- Root of the outer half of a spray boom that folds flat against its inner half.
- Datum: centre of the face that meets the inner half when the boom is straight; z along the boom. The pivot lies on that face's edge, at y = -12 mm.
- Inner half: a 24 mm square block. Its knuckle is 11.6 mm thick over two nylon flanges and rounded to 5.5 mm. Two prongs, 5 x 5 mm, stand 10 mm out at the corners on the +y side.
- Pivot bolt: M4 x 25, head 7 mm across. Its nut must set the friction without bending this part.
- Outer tube: 18 mm outside, with a 2.6 mm hole 20 mm from its end, toward +y.
- Latch: its leaf snaps over a 4 x 8 mm steel pin on the +y side, 10 mm behind the face, which stands out 1.6 mm.
- Weight beyond the knee: 0.25 kg, centred 0.25 m out.
- Wet and outdoors; make 600 a year.

Friction set by pinching two cheeks together would bend them, so the cheeks are bored differently. One has a 7.1 mm hole in which the bolt's head runs; the other has 4.1 mm. The head then presses the knuckle against the far cheek alone.

I mill the part from 6061. Its body is 24 mm square and 48 mm long, and its cheeks, rounded to 5.5 mm about the pivot, stand out that far beyond the meeting face and the -y side. The blank must therefore hold 24 x 29.5 x 53.5 mm. The slot is 11.9 mm wide, 0.3 mm more than the knuckle, and 7.8 mm deep to clear it as it turns. Two corner notches, 5.3 x 5.3 x 10.3 mm, take the prongs, which carry the boom's 0.6 N m when it is straight.

The latch pin is pressed into a 4 mm hole, 6.4 mm deep, so that it stands out by 1.6 mm. The tube is bonded into an 18.2 mm bore 32 mm deep, and an M2.5 screw sets its angle. The meeting face has a shallow round hollow.

The part in build123d (millimetres):

```python
"""Knee fork. The bolt's head runs in one cheek and presses the tongue against the other, so its nut sets the friction."""

from build123d import *

KEY_D = 2.5
FORK_PLAY = 0.3
GLUE_PLAY, LEAD_IN = 0.2, 0.5
BOOM_D = 18
BLOCK_W = 24
BLOCK_L = 48
KNEE_FLOOR = 16
BLOCK_KEY = 12
KNEE_BUSH = (6, 4, 9, 0.8)
KNEE_R, KNEE_T, KNEE_BLEND, KNEE_ROOM, PRONG, PRONG_H = 5.5, 10, 2.2, 7.8, 5, 10
KNEE_GAP_BACK, REBATE = KNEE_ROOM + 1.5, (PRONG + 0.3, PRONG + 0.3, PRONG_H + 0.3)
KNEE_GAP = (-KNEE_T / 2 - KNEE_BUSH[3], KNEE_T / 2 + KNEE_BUSH[3] + FORK_PLAY)
KNEE_MOUTH, KNEE_MOUTH_AT = (12, 5), (0, 2)  # the round hollow in the end of each knee block
CATCH_AT = 10
CATCH = (4, 8)
CATCH_OUT = 1.6
KNEE_BOLT_HOLE = 4.1
KNEE_HEAD_HOLE = 7.1
UP, DOWN = (0, 0, 1), (0, 0, -1)
UNDER = (Align.CENTER, Align.CENTER, Align.MAX)


def facing(at, way):
    """A place whose z axis points the given way."""
    return Location(Plane(at, z_dir=way))


def sink(diameter, depth):
    """A flat-bottomed hole down from each current location."""
    Cylinder(diameter / 2, depth, align=UNDER, mode=Mode.SUBTRACT)


def tube_seat(diameter, depth):
    """A blind bore with a lead-in, down from each current location."""
    sink(diameter, depth)
    Cone(diameter / 2 - LEAD_IN, diameter / 2 + LEAD_IN, 2 * LEAD_IN, align=UNDER, mode=Mode.SUBTRACT)


LATCH_SEAT = Location(Plane((0, BLOCK_W / 2, 0), x_dir=UP, z_dir=(0, 1, 0)))  # the face of a knee block that lies away from the knuckle


def knee_sketch():
    """A knee block from the side, with the knuckle on its corner."""
    with BuildSketch() as sketch:
        Rectangle(BLOCK_W, BLOCK_L, align=(Align.CENTER, Align.MAX))
        with Locations((-BLOCK_W / 2, 0)):
            Circle(KNEE_R)
        fillet([v for v in sketch.vertices() if (Vector(v) - Vector(-BLOCK_W / 2, 0)).length < KNEE_R + 0.1 and v.X > -BLOCK_W / 2 - 0.1 and v.Y < 0.1], KNEE_BLEND)
    return sketch.sketch


def knee_holes(pivot):
    with Locations(facing((0, 0, -BLOCK_L), DOWN)):
        tube_seat(BOOM_D + GLUE_PLAY, BLOCK_L - KNEE_FLOOR)
    with Locations(KNEE_MOUTH_AT):
        sink(*KNEE_MOUTH)
    with Locations(facing((0, -BLOCK_W / 2, 0), (1, 0, 0))):
        Hole(pivot / 2)
    with Locations(facing((0, BLOCK_W / 2, BLOCK_KEY - BLOCK_L), (0, 1, 0))):
        sink(KEY_D, BLOCK_W / 2)


with BuildPart() as knee:
    extrude(Plane.YZ * knee_sketch(), BLOCK_W / 2, both=True)
    with BuildSketch(Plane.XY.offset(-KNEE_ROOM)), Locations((sum(KNEE_GAP) / 2, -BLOCK_W / 2)):
        RectangleRounded(KNEE_GAP[1] - KNEE_GAP[0], 2 * KNEE_GAP_BACK, KNEE_BLEND)
    extrude(amount=BLOCK_W, mode=Mode.SUBTRACT)
    for side in (-1, 1):  # rebates for the prongs
        with BuildSketch(Plane.YZ.offset(side * BLOCK_W / 2)), Locations((BLOCK_W / 2, 0)):
            RectangleRounded(2 * REBATE[1], 2 * REBATE[2], KNEE_BLEND)
        extrude(amount=-side * REBATE[0], mode=Mode.SUBTRACT)
    with Locations(facing((BLOCK_W / 2, -BLOCK_W / 2, 0), (1, 0, 0))):
        sink(KNEE_HEAD_HOLE, BLOCK_W / 2)
    knee_holes(KNEE_BOLT_HOLE)
    with Locations(LATCH_SEAT * Pos(-CATCH_AT, 0)):
        sink(CATCH[0], CATCH[1] - CATCH_OUT)
        sink(CATCH[0] - 0.2, CATCH[1] - CATCH_OUT + 1)

result = knee.part
```
